A glass lifter's yoke is a 12.7 mm steel plate that sits on a vertical spindle. We need the piece that joins the two.

Heights are from the spindle's shoulder. The spindle's spigot is 39.95 mm in diameter and 34.5 mm high, with a 12 x 8 x 28 parallel key from 3.5 to 31.5 mm that stands 3 mm proud. A 56 mm cap, screwed to the spigot's end, must clamp the piece against the shoulder, which is 57.6 mm across. The plate lies from 0.5 to 13.2 mm and has a 54.3 mm hole.

Flat, the plate pulls upward on the piece with 4.4 kN and the cap holds it down. Upright, the spindle loads it with 3.4 kN crosswise and 410 N m of bending. The key passes up to 147 N m. Yearly need: 300.

The plate pulls upward, so the boss has a step above it: 54 mm through the plate, 58 mm over it. The ledge takes 4.4 kN at about 14 MPa, so the pull doesn't rest on the weld alone.

Height comes from the bending. At 35.5 mm the bore bears over about 32.5 mm after the chamfers, and 410 N m gives 6 x 410,000 / (40 x 32.5²) = 58 MPa at its ends. The plate's own 12.7 mm would give several times that. The boss also stands 1 mm above the spigot, so the cap clamps it and not the spindle.

The keyway is 12 mm wide and 3.3 mm deep. At 147 N m the key's 16 mm straight flank presses with 7.35 kN / (3 x 16) = 153 MPa, which S355 takes.

It is turned from S355, which welds well to the plate. Welding would pull a finished bore out of true, so the 40 mm bore is sized and the keyway broached afterwards.

CAD program (FreeCAD, mm):

```python
"""Yoke boss."""

import FreeCAD as App
import Part
from FreeCAD import Vector

PLATE_13 = 12.7
BEARING_BORE = 40
KEY_W = 12
KEY_HUB = 3.3
YOKE_Z = 112
YOKE_TOP = YOKE_Z + PLATE_13
BOSS_D, BOSS_PILOT, BOSS_LOW, BOSS_TOP = 58, 54, 111.5, 147


def half_section(points):
    """The face of a turned piece, from (radius, z) corners."""
    corners = [Vector(r, 0, z) for r, z in points]
    return Part.Face(Part.makePolygon(corners + corners[:1]))


step, top, bore = YOKE_TOP - BOSS_LOW, BOSS_TOP - BOSS_LOW, BEARING_BORE / 2
boss = half_section([(bore + 1, 0), (BOSS_PILOT / 2 - 0.5, 0), (BOSS_PILOT / 2, 0.5), (BOSS_PILOT / 2, step), (BOSS_D / 2, step), (BOSS_D / 2, top - 1),
                     (BOSS_D / 2 - 1, top), (bore + 1, top), (bore, top - 1), (bore, 1)]).revolve(Vector(0, 0, 0), Vector(0, 0, 1), 360)
boss = boss.cut(Part.makeBox(bore + KEY_HUB, KEY_W, top, Vector(0, -KEY_W / 2, 0)))

result = boss.removeSplitter()
Part.show(result)
```
